This part carries a robot joint's output, up to 150 N m in twist or tilt, into the next link. With z = 0 at the housing's mouth and positive into the joint, it fills the link's 104 mm bore from z = -13.5 to -0.5, meeting eight radial M5 screws at z = -7.3 (the first at 22.5°) and a 4 mm dowel at z = -4.5, 180°; behind it lie an 85 mm gear ring from z = -2.5 to 7.5 and a bearing ring with an 85 mm pilot up to z = 9, both held by sixteen M4 screws on a 77 mm circle, the first at 11.25°. It also seats a 24 x 32 x 4 mm shaft seal at z = -8 to -4 and a cable tube, 18.8 mm outside and 16 mm inside, ending at z = -14.5, while a 100 mm lip seal rubs on it at z = 3.6; 12,000 a year.

Everything here is concentric, so it is turned from bar, then drilled and tapped. 7075-T6 gives strong threads at low weight, and hard anodising lets the seal lip run on aluminium, on a 100 mm track from z = 0.5 to 4.

A skirt bored to 85 mm runs back to z = 8.5. It centres the gear ring and the bearing's pilot in one bore, though its lead-in leaves the pilot under 0.5 mm. The spigot is 103.92 mm, a close slide in the link.

The sixteen axial screws share 150 N m at 38.5 mm radius, or 244 N each, which their clamping friction carries. Their heads sink 4.5 mm into the front and leave 6.5 mm of metal under them. The radial threads are 10.5 mm deep and lie midway between axial holes, so neither breaks into the other.

The cable tube is pressed into 18.74 mm, an interference of 0.06 mm, against a stop 1 mm thick. A small boss on the front makes room for that stop.

The model, in build123d:

```python
"""Large output flange."""

import math
from functools import cache
from types import SimpleNamespace
from build123d import *

UPPER_ARM_OFFSET = 138  # beside axis 1
WRIST_LINK = 99.7  # axis 4 to axis 6
RATIO = 101  # 202 teeth on the output, 200 on the fixed flexspline
GEAR_EFFICIENCY = 0.65
GAP = 0.5  # between a housing's mouth and the rim that it turns against
RIM_SLIP = 0.08  # off a spigot that enters a milled bore
DOWEL_PRESS = 0.02
CLIP_ROOM = 2
LEAD_IN = 0.5
SINK = 0.15  # countersunk head below the band seat
PITCH = {2.5: 0.45, 3: 0.5, 4: 0.7, 5: 0.8, 6: 1, 8: 1.25}
CLEARANCE = {2.5: 2.9, 3: 3.4, 4: 4.5, 5: 5.5, 6: 6.6, 8: 8.5}
HEAD = {2.5: 4.5, 3: 5.5, 4: 7, 5: 8.5, 6: 10, 8: 13}
LARGE_RIM = SimpleNamespace(bore=104, width=13, seat=113.6, band=116.6, hole=6.8, screw=5, length=14, count=8, dowel=4, dowel_length=10)
SMALL_RIM = SimpleNamespace(bore=66, width=7.5, seat=73.2, band=75.6, hole=3.9, screw=3, length=10, count=6, dowel=3, dowel_length=8)
RIM_DOWEL_ANGLE = 180
LARGE = SimpleNamespace(
    name="Large", rim=LARGE_RIM, barrel=118, branch=115, centre=64, blend=6, cap_rim=33,
    cap_top=71, cap_taper=2.5, cap_crown=3.5, cap_corner=20, cap_tilt=2,  # heights of the cap are over the branch's axis
    room=109, waist=113, pocket_floor=19, notch=(50, 24, 57),  # cast hollows, the barrel inside the branch; the cable notch: from x, width, from z
    cells=(92, 108), web=(50, 53),  # cored out round the stator, from both sides of a web: diameters, heights
    gear=25, spline=85, spline_width=10, teeth=63.5, hat=2.5, collar=5, skirt=92, track=100, gap_seal=111, tight=0.04,  # strain wave gear and gap seal
    cross=110, cross_bore=68, cross_track=91, cross_width=20.5, cross_at=9, cross_pilot=1.5,  # crossed roller bearing
    screw=4, gear_circle=102, gear_count=12, gear_length=35, output_circle=77, output_length=25, output_seat=-9,
    seat=37, back=76, plate=6, plate_d=100, hub=44,  # faces of the stator ring, and the bearing plates on them
    stator=85, stack=23, winding=5.5, stack_at=44, air_gap=63, rotor=51, shoulder=83,  # frameless motor
    ball="6805", ball_bore=25, ball_d=37, ball_width=7, ball_ring=28.8, washer=(32, 0.4, 1.7, 3.1),  # wave washer: bore, sheet, working height, free height
    seal=32, nose_seal=32, seal_width=4, shaft_bore=20.5, tube=19, tube_bore=16, guide_bore=13.5, nose_press=0.06, tail_press=0.06,  # press: interference at an end of the cable tube
    encoder=41, star=68, scallop=30, star_hub=31, waves=1, pin_circle=62, lead_circle=73, lead_hole=8,  # waves: height of the tolerance ring's
    circlip=SimpleNamespace(thick=1.2, groove=22.9, back=3, lug=4.4, gap=4.2, eye=2),  # DIN 471
    ball_clip=SimpleNamespace(thick=1.2, groove=23.9, back=3, lug=4.4, gap=4.2, eye=2), ball_shield=34,  # DIN 471 at the front bearing, and the bearing's recessed shield, over which its lugs turn
    post_circle=92, posts=(0, 135, 225), plate_screws=(60, 180, 300), board=100, board_hole=18,
    solenoid=16, stud=8, stud_length=7, pin=5,  # brake unit
    shaft_socket=(31, 180),  # radius and angle on the board
    leads=dict(branch=(46, 22, -10, 24.5, 16), motor=(49, 328, 0, 35, 12), brake=(52, 90, 90, 9, 0), encoder=(52, 270, 270, 9, 0)),
    motor_pegs=[(10.05, -4.2), (10.05, 4.2)], motor_plug_height=5.5, phase_wire=2, motor_rpm=3200, peak_amps=20,  # Mini-Fit socket
    torque=2.4, gear_rated=87, gear_average=140, peak=150, slip=2)  # N m: motor all day, gear at 2000 rpm, gear all day, joint's limit, slip of the brake star
SMALL = SimpleNamespace(
    name="Small", rim=SMALL_RIM, barrel=76, branch=74, centre=45, blend=6, cap_rim=26,
    cap_top=62.5, cap_taper=1.5, cap_crown=2, cap_corner=7, cap_tilt=-1,
    room=67, waist=71, pocket_floor=11, notch=(31, 14, 43), cells=(56, 66), web=(36, 39),
    gear=14, spline=50, spline_width=6, teeth=35.6, hat=2, collar=4, skirt=56, track=62, gap_seal=71, tight=0.03,
    cross=70, cross_bore=38, cross_track=54, cross_width=15, cross_at=7, cross_pilot=1,
    screw=3, gear_circle=64, gear_count=8, gear_length=25, output_circle=44, output_length=16, output_seat=-4.5,
    seat=27, back=53, plate=5, plate_d=63, hub=29,
    stator=50, stack=14, winding=4, stack_at=32, air_gap=35, rotor=26, shoulder=48.8,
    ball="6802", ball_bore=15, ball_d=24, ball_width=5, ball_ring=17.9, washer=(20.5, 0.25, 1.3, 2.3),
    seal=21, nose_seal=20, seal_width=3, shaft_bore=11, tube=10, tube_bore=8, guide_bore=6.3, nose_press=0.05, tail_press=0.04,
    encoder=26, star=44, scallop=18, star_hub=20, waves=0.75, pin_circle=39, lead_circle=42, lead_hole=6,
    circlip=SimpleNamespace(thick=1, groove=13.4, back=2.1, lug=3.5, gap=3.3, eye=1.7),
    ball_clip=SimpleNamespace(thick=1, groove=14.3, back=2.2, lug=3.6, gap=3.3, eye=1.7), ball_shield=22,
    post_circle=56, posts=(60, 180, 300), plate_screws=(0, 120, 240), board=65, board_hole=10,
    solenoid=11, stud=5, stud_length=6, pin=4,
    shaft_socket=(26, 150),
    leads=dict(branch=(29, 12, -22, 24.5, 20), motor=(30.5, 334, 0, 21.5, 8), brake=(31.5, 100, 100, 7.5, 5), encoder=(31.5, 270, 270, 7.5, 7)),
    motor_pegs=[(4.32, 0)], motor_plug_height=2.5, phase_wire=1.4, motor_rpm=3800, peak_amps=5,  # Micro-Fit socket
    torque=0.42, gear_rated=7.8, gear_average=11, peak=28, slip=0.3)
LARGE.reach = UPPER_ARM_OFFSET - LARGE.centre - GAP  # barrel axis to the branch's rim
SMALL.reach = WRIST_LINK - SMALL.centre - GAP
BALL_LIP = 1.5
GEAR_ROOM = 1.5  # in front of the wave generator
STOP_COLLAR = 1
TUBE_BOSS = 2
TUBE_STOP = 1
TUBE_NOSE = 0.2
GUARD_WALL = 1.2
GUARD_PLAY = 1.4
GUARD_EAR = (7, 2)
BOARD_POST = 30
CAP_POST = 8
BOARD = 1.6
SLIP_SQUEEZE = 0.04
for size in (LARGE, SMALL):
    size.spline_at = size.cross_at - size.cross_pilot - size.spline_width
    size.hat_at = size.cross_at + size.cross_width
    size.deck = size.back + size.plate  # outer face of the rear plate
    size.plate_room = size.plate_d + 1.5
    size.front_ball = size.seat - size.ball_width
    size.seal_at = size.front_ball - CLIP_ROOM - size.seal_width  # the shaft seal, flush with the front plate's nose
    size.rear_ball = size.deck - BALL_LIP - size.washer[2] - size.ball_width
    size.board_at = size.deck + BOARD_POST
    size.cap_seat = size.board_at + BOARD + CAP_POST
    size.reader_at = size.encoder / 2 - 3.5  # output readers
    size.hub_seat = size.ball_bore - 1  # nose seal, wave generator and tolerance ring on the rotor shaft
    size.nose_floor = size.spline_at - GEAR_ROOM - size.seal_width  # of the nose seal's seat in the output flange
    size.star_bore = size.hub_seat + 2 * (size.waves - SLIP_SQUEEZE)
    size.output_screws = 2 * size.rim.count
    size.tube_at = -GAP - size.rim.width - TUBE_BOSS + TUBE_STOP  # the cable tube's front end
    size.gap_seal_width = size.collar - 1
    size.guard = size.star + 2 * (GUARD_PLAY + GUARD_WALL)  # at its foot
    size.guard_circle = size.guard + GUARD_EAR[0]
    size.rated = min(size.torque * RATIO * GEAR_EFFICIENCY, size.gear_average)  # what the joint holds all day


def polar(radius, angle, z=0):
    return (radius * math.cos(math.radians(angle)), radius * math.sin(math.radians(angle)), z)


def circle_of(diameter, angles, z=0):
    return [polar(diameter / 2, angle, z) for angle in angles]


def spaced(count, half_step=False):
    return [360 * (k + 0.5 * half_step) / count for k in range(count)]


def section(*corners):
    """Half section of a round piece, from corners (diameter, z); a third number chamfers that corner, a fourth rounds it."""
    with BuildSketch(Plane.XZ) as half:
        Polygon(*[(corner[0] / 2, corner[1]) for corner in corners], align=None)
        for diameter, z, *edge in corners:
            if edge:
                vertex = half.vertices().sort_by_distance((diameter / 2, z, 0))[0]
                fillet(vertex, edge[1]) if len(edge) > 1 else chamfer(vertex, edge[0])
    return half.sketch


def tap_drill(thread, pitch=None):
    return round(thread - (pitch or PITCH[thread]), 2 if thread < 3 else 1)


@cache
def tapped_hole(thread, depth):
    """A blind thread from z = 0 down, with three pitches of drilled hole and the drill's point under it."""
    core, floor = tap_drill(thread), -depth - 3 * PITCH[thread]
    with BuildPart() as hole:
        revolve(section((0, 1), (thread, 1), (thread, -depth), (core, -depth), (core, floor), (0, floor - 0.3 * core)), Axis.Z)
    return hole.part


def reamed_hole(diameter, depth):
    """A blind hole from z = 0 down, with the drill's point under it."""
    with BuildPart() as hole:
        revolve(section((0, 1), (diameter, 1), (diameter, -depth), (0, -depth - 0.3 * diameter)), Axis.Z)
    return hole.part


def radial_places(rim, diameter):
    """Where a rim's screws cross that diameter; z points outward. The rim's end face is z = 0."""
    return [Plane(polar(diameter / 2, angle, -rim.hole), x_dir=(0, 0, 1), z_dir=polar(1, angle)).location for angle in spaced(rim.count, True)]


def radial_depth(rim):
    return rim.length + SINK - (rim.seat - rim.bore) / 2 + 1.5 * PITCH[rim.screw]


def dowel_place(rim, diameter):
    """Where a rim's dowel crosses that diameter; z points outward."""
    return Plane(polar(diameter / 2, RIM_DOWEL_ANGLE, -rim.dowel), x_dir=(0, 0, 1), z_dir=polar(1, RIM_DOWEL_ANGLE)).location


def dowel_depth(rim):
    """In the spigot; the dowel's end stays under the band."""
    return rim.dowel_length + GAP - (rim.seat - rim.bore) / 2


def output_places(size, z=0):
    """The output screws stand between the rim's radial screws."""
    return circle_of(size.output_circle, spaced(size.output_screws, True), z)


def output_flange_section(size):
    """The gap seal runs on the hard-anodised track; the cable tube is pressed in against the stop in the boss."""
    front, collar, track_end, boss = -GAP - size.rim.width, size.cross - 0.6, size.collar - GAP, size.tube + 4
    spigot, relief, skirt_end, seat = size.rim.bore - RIM_SLIP, size.cross_bore - 2, size.cross_at - GAP, size.tube - TUBE_NOSE - size.nose_press
    return section((size.tube_bore, front - TUBE_BOSS, LEAD_IN), (boss, front - TUBE_BOSS, LEAD_IN), (boss, front), (spigot, front, LEAD_IN), (spigot, -GAP), (collar, -GAP), (collar, STOP_COLLAR - GAP),
                   (size.track, STOP_COLLAR - GAP), (size.track, track_end, LEAD_IN), (size.skirt, track_end), (size.skirt, skirt_end),
                   (size.spline, skirt_end, LEAD_IN), (size.spline, size.spline_at), (relief, size.spline_at), (relief, size.spline_at - GEAR_ROOM),
                   (size.nose_seal, size.spline_at - GEAR_ROOM, 0.3), (size.nose_seal, size.nose_floor), (seat, size.nose_floor, 0.3), (seat, size.tube_at), (size.tube_bore, size.tube_at))


size = LARGE

rim = size.rim
with BuildPart() as flange:
    revolve(output_flange_section(size), Axis.Z)
    with Locations(*[Location(at, (180, 0, 0)) for at in output_places(size, -GAP - rim.width)]):
        CounterBoreHole(CLEARANCE[size.screw] / 2, (HEAD[size.screw] + 1) / 2, size.output_seat + GAP + rim.width, size.spline_at + GAP + rim.width)
    with Locations(*[Pos(0, 0, -GAP) * place for place in radial_places(rim, rim.bore)]):
        add(tapped_hole(rim.screw, radial_depth(rim)), mode=Mode.SUBTRACT)
    with Locations(Pos(0, 0, -GAP) * dowel_place(rim, rim.bore)):
        add(reamed_hole(rim.dowel - DOWEL_PRESS, dowel_depth(rim)), mode=Mode.SUBTRACT)

result = flange.part
```
